This part is the pressure shell of a hand-operated 1 inch water valve, and 20,000 are needed a year. Two coaxial 1 NPT pipes screw into it, up to 16.8 mm deep when wrench-tight, and carry it; its length may be 115 mm. Heights are from the pipe axis. A bonnet with a 1-1/2-16 thread enters from above, its gasket (46.5 mm outside) bearing on a rim at +29.5 and its spigot reaching down to +19.3. A rubber disc, 33 mm across in a 35.6 mm holder, closes downward on a seat at −13 and lifts 17 mm; the stud through its nut ends 12 mm below the seat when shut. Water must come from under the disc, through no less area than a 20 mm bore. It works at 10.3 bar, is tested at 15 bar, and takes 2 kN on the seat and 50 N m from the bonnet.

The waterway has to dive under the seat and rise through it, a hollow that only a core can form, so the body is sand cast in brass CC754S and then turned. One core rests on three prints: both ports and the throat.

The chamber is 54 mm outside with 3 mm walls, which leaves about 6 mm round the holder. The inlet duct runs behind and below it, and the outlet opens straight into it. The 22 mm seat bore gives 380 mm² against the 314 mm² needed.

The seat is a raised flat land, 29 mm outside, so the disc overlaps it by 2 mm a side. A 45° cone falls away round it, and the underside is flared to limit the metal there. The inlet thread is 17 mm deep and takes a wrench-tight pipe. The outlet's is about 12.5 mm, with a 34 mm bore behind it that clears the pipe's end. Hexagons 41 mm across flats take the wrench. A short counterbore above the bonnet thread starts the bonnet square.

CAD program (CadQuery, mm):

```python
"""Body. z = 0 is under the belly, 45 mm below the pipe axis; the outlet faces -y."""

import cadquery as cq
from math import atan, cos, degrees, radians, sqrt, tan

INCH = 25.4
DRAFT = 1.5
BREAK = 0.3
PIPE_Z, OUTLET_Y, INLET_Y = 45, 41.5, 60.5
HEX_AF, HEX_R, HEX_CHAMFER, HEX_BACK, HEX_EDGE = 41, 2, 30, 1.5, 1.5
OUTLET_HEX_L, INLET_HEX_L, PORT_OD = 10.5, 12, 40
NPT_MAJOR, NPT_MINOR, NPT_PITCH, NPT_TAPER, NPT_ANGLE, NPT_TIP = 33.15, 29.77, INCH / 11.5, 1 / 16, 60, 0.13
NPT_L, NPT_START, NPT_TURNS, NPT_MOUTH = 13, 0.6, 8, 35
INLET_NPT_L = 17  # takes a wrench-tight pipe, L1 + L3 of ASME B1.20.1
CHAMBER_D, CHAMBER_Z, CHAMBER_DISH, CHAMBER_R = 54, 26.5, 5, 4
SHOULDER_Z, SHOULDER_FALL, SHOULDER_R = 68.5, 1.5, 3.5
THROAT_D, THROAT_R = 45.5, 1
RIM_D, RIM_H, RIM_Z, RIM_FALL = 48.5, 3.5, 74.5, 0.5
BELLY_FRONT, BELLY_BACK, BELLY_FRONT_R, BELLY_BACK_R, BELLY_EDGE = 25, 51, 26, 24, 5
NOSE_D, NOSE_R = 46.5, 17
BELLY_BLEND, OUTLET_BLEND, INLET_BLEND = 3, 4, 1.5
WALL, CORE_R, ROOF_Z = 3, 2, 64
SEAT_Z, SEAT_BORE, SEAT_D, SEAT_H = 32, 22, 29, 4  # a flat land on a 45 degree cone
FLARE_D, FLARE_Z = 32, 24
ENTRY_D, ENTRY_L = 38.6, 2.5  # counterbore that starts the bonnet square
CORED_PORT, CORED_THROAT, CORED_SEAT, SEAT_STOCK = 26, 33, 19, 1.5
SPIGOT_D = 1.5 * INCH
NPT_DEPTHS = [NPT_START + k * NPT_PITCH for k in range(NPT_TURNS + 1)]
OUTLET = cq.Plane(origin=(0, -OUTLET_Y, PIPE_Z), xDir=(0, 0, 1), normal=(0, 1, 0))
INLET = cq.Plane(origin=(0, INLET_Y, PIPE_Z), xDir=(0, 0, 1), normal=(0, -1, 0))


def slope(angle):
    return tan(radians(angle))


def placed(part, plane):
    """The part moved from the origin onto a plane."""
    return cq.Workplane(obj=part.val().moved(cq.Location(plane)))


def seam(*parts):
    """A filter for the edges where parts meet: those that lie on no edge of the parts."""
    old = cq.Compound.makeCompound([edge for part in parts for edge in part.edges().vals()])

    def is_new(edge):
        points = [edge.positionAt(t) for t in (0.3, 0.5, 0.7)]
        return any(cq.Vertex.makeVertex(*p.toTuple()).distance(old) > 1e-3 for p in points)

    return is_new


def outline(*corners):
    """A sketch through corners (u, v), or (u, v, radius) where it is rounded."""
    points = [c[:2] for c in corners]
    sketch = cq.Sketch().polygon([*points, points[0]])
    for u, v, radius in (c for c in corners if len(c) == 3):
        sketch = sketch.vertices(cq.selectors.NearestToPointSelector((u, v, 0))).fillet(radius).reset()
    return sketch


def turned(*corners):
    """The solid that an outline of (radius, z) sweeps about z."""
    return cq.Workplane("XZ").placeSketch(outline(*corners)).revolve(360, (0, 0, 0), (0, 1, 0))


def corner_chamfer(flats, face_d, angle):
    """The ring that is turned off a hexagon's corners above z = 0."""
    reach = flats / sqrt(3) + 1
    return turned((face_d / 2, 0), (reach, 0), (reach, (reach - face_d / 2) * slope(angle)))


def groove_turn(root_d, open_d, tip, angle, lead, taper=0):
    """One turn of a right-hand thread's groove, from z = 0 on +x."""
    half = tip / 2 + abs(open_d - root_d) / 2 * slope(angle / 2)
    lean = atan(taper / 2)
    # The height is measured along the cone, so that each turn runs just into the next
    helix = cq.Wire.makeHelix(lead, lead / cos(lean), root_d / 2, angle=-degrees(lean))
    return (
        cq.Workplane("XZ")
        .polyline([(root_d / 2, -tip / 2), (open_d / 2, -half), (open_d / 2, half), (root_d / 2, tip / 2)])
        .close()
        .sweep(helix, isFrenet=True)
    )


def npt_groove():
    """The turns of a port's groove, each narrower than the one before."""
    return [
        groove_turn(
            NPT_MAJOR - z * NPT_TAPER, NPT_MINOR - z * NPT_TAPER - NPT_TIP, NPT_TIP, NPT_ANGLE, NPT_PITCH, NPT_TAPER
        ).translate((0, 0, z))
        for z in NPT_DEPTHS[:-1]
    ]


def port_hexagon(length):
    """A pipe end as cast: a hexagon whose back slopes down into the neck."""
    corner, neck = HEX_AF / sqrt(3), PORT_OD / 2
    hexagon = cq.Workplane("XY").polygon(6, 2 * corner).extrude(length + WALL).edges("|Z").fillet(HEX_R)
    back = turned((0, 0), (corner, 0), (corner, length - HEX_BACK), (neck + BREAK, length, CORE_R),
                  (neck - 1, length + WALL), (0, length + WALL))
    return hexagon.intersect(back).edges().filter(seam(hexagon, back)).fillet(HEX_EDGE)


def chamber():
    """The upright chamber with its throat."""
    r, throat = CHAMBER_D / 2, THROAT_D / 2
    return turned((0, CHAMBER_Z - CHAMBER_DISH), (r, CHAMBER_Z, CHAMBER_R), (r, SHOULDER_Z - SHOULDER_FALL, SHOULDER_R),
                  (throat, SHOULDER_Z, THROAT_R), (throat, RIM_Z), (0, RIM_Z))


def belly(inset=0):
    """The duct from the inlet down under the chamber; with an inset, the room in it."""
    half, front, back = PORT_OD / 2 - inset, inset - BELLY_FRONT, BELLY_BACK - inset
    side = outline((front, inset, BELLY_FRONT_R - inset), (back, inset, BELLY_BACK_R - inset), (back, RIM_Z), (front, RIM_Z))
    duct = cq.Workplane("YZ").placeSketch(side).extrude(half + 1, taper=DRAFT).mirror("YZ", union=True)
    # Round nose
    nose = NOSE_D / 2 - inset
    nose_y = -sqrt(nose**2 - half**2)
    plan = (
        cq.Workplane("XY")
        .moveTo(half, INLET_Y)
        .lineTo(-half, INLET_Y)
        .lineTo(-half, nose_y)
        .threePointArc((0, -nose), (half, nose_y))
        .close()
        .extrude(RIM_Z)
        .edges("|Z")
        .edges("<Y")
        .fillet(NOSE_R - inset)
    )
    # Round top over the pipe's axis
    arch = (
        cq.Workplane("XZ", origin=(0, INLET_Y, 0))
        .moveTo(-half, -1)
        .lineTo(half, -1)
        .lineTo(half, PIPE_Z)
        .threePointArc((0, PIPE_Z + half), (-half, PIPE_Z))
        .close()
        .extrude(2 * INLET_Y)
    )
    duct = duct.intersect(plan).intersect(arch)
    edges = [duct.edges(cq.selectors.NearestToPointSelector((x, (front + back) / 2, 0))).val() for x in (-half, half)]
    return duct.newObject(edges).fillet(BELLY_EDGE - inset)


def body_outside():
    under = RIM_Z - RIM_H
    upright = chamber()
    pipe = cq.Workplane(OUTLET).workplane(offset=WALL).circle(PORT_OD / 2).extrude(OUTLET_Y - CHAMBER_D / 4)
    part = upright.union(pipe).edges().filter(seam(upright, pipe)).fillet(OUTLET_BLEND)
    duct = belly()
    part = part.union(duct).edges().filter(seam(part, duct)).fillet(BELLY_BLEND)
    part = part.union(placed(port_hexagon(OUTLET_HEX_L), OUTLET))
    inlet = placed(port_hexagon(INLET_HEX_L), INLET)
    part = (
        part.union(inlet)
        .edges()
        .filter(seam(part, inlet))
        .filter(lambda e: e.Center().z < CHAMBER_Z)
        .fillet(INLET_BLEND)
    )
    return part.union(turned((0, under), (THROAT_D / 2 - 1, under - RIM_FALL), (RIM_D / 2, under), (RIM_D / 2, RIM_Z - BREAK),
                             (RIM_D / 2 - BREAK, RIM_Z), (0, RIM_Z)))


def body_room():
    """The waterway as cored: down the belly, up through the seat and out of the chamber."""
    r, bore, crest = CHAMBER_D / 2 - WALL, PORT_OD / 2 - WALL, SEAT_Z + SEAT_STOCK
    # Inlet passage behind and under the chamber's wall
    duct, upright = belly(WALL), chamber()
    part = duct.cut(upright).edges().filter(seam(duct, upright)).fillet(WALL)
    # Boss for the inlet's thread
    boss = placed(turned((0, 0), (PORT_OD / 2 + INLET_NPT_L, 0), (PORT_OD / 2, INLET_NPT_L, WALL), (0, INLET_NPT_L)), INLET)
    part = part.cut(boss).edges().filter(seam(part, boss)).fillet(WALL / 2)
    part = part.union(cq.Workplane(INLET).circle(CORED_PORT / 2).extrude(INLET_NPT_L + WALL))
    # Raised seat, flared from below to keep its wall even, then chamber and throat
    part = part.union(
        turned((0, CHAMBER_Z / 2), (FLARE_D / 2, CHAMBER_Z / 2), (FLARE_D / 2, FLARE_Z), (CORED_SEAT / 2, FLARE_Z + (FLARE_D - CORED_SEAT) / 2),
               (CORED_SEAT / 2, crest + BREAK), (SEAT_D / 2 - SEAT_STOCK, crest), (SEAT_D / 2 + SEAT_H, SEAT_Z - SEAT_H, CORE_R),
               (r, CHAMBER_Z + WALL, CORE_R), (r, ROOF_Z - RIM_FALL, CORE_R / 2), (CORED_THROAT / 2, ROOF_Z), (CORED_THROAT / 2, RIM_Z), (0, RIM_Z)))
    return part.union(placed(turned((0, 0), (CORED_PORT / 2, 0), (CORED_PORT / 2, NPT_L - 1), (bore, NPT_L, CORE_R / 2),
                                    (bore, OUTLET_Y - bore), (0, OUTLET_Y - bore)), OUTLET))


sink, deep = (NPT_MOUTH - NPT_MINOR) / 2, NPT_DEPTHS[-1]
under, entry = CHAMBER_Z - CHAMBER_DISH, RIM_Z - ENTRY_L
body = body_outside().cut(body_room())
# Ports: countersink, taper bore, thread and corner chamfer
port_cuts = [
    turned((0, 0), (NPT_MOUTH / 2, 0), *[((NPT_MINOR - z * NPT_TAPER) / 2, z) for z in (sink, deep)], (0, deep)),
    *npt_groove(),
    corner_chamfer(HEX_AF, HEX_AF, HEX_CHAMFER),
]
for tool in port_cuts:
    body = body.cut(placed(tool, OUTLET).add(placed(tool, INLET)))
# Seat bore, seat face and the thread for the bonnet
body = body.cut(
    turned((0, under), (SEAT_BORE / 2, under), (SEAT_BORE / 2, SEAT_Z - BREAK), (SEAT_BORE / 2 + BREAK, SEAT_Z),
           (SPIGOT_D / 2, SEAT_Z), (SPIGOT_D / 2, entry - (ENTRY_D - SPIGOT_D) / 2), (ENTRY_D / 2, entry),
           (ENTRY_D / 2, RIM_Z), (0, RIM_Z))
)

result = body
```
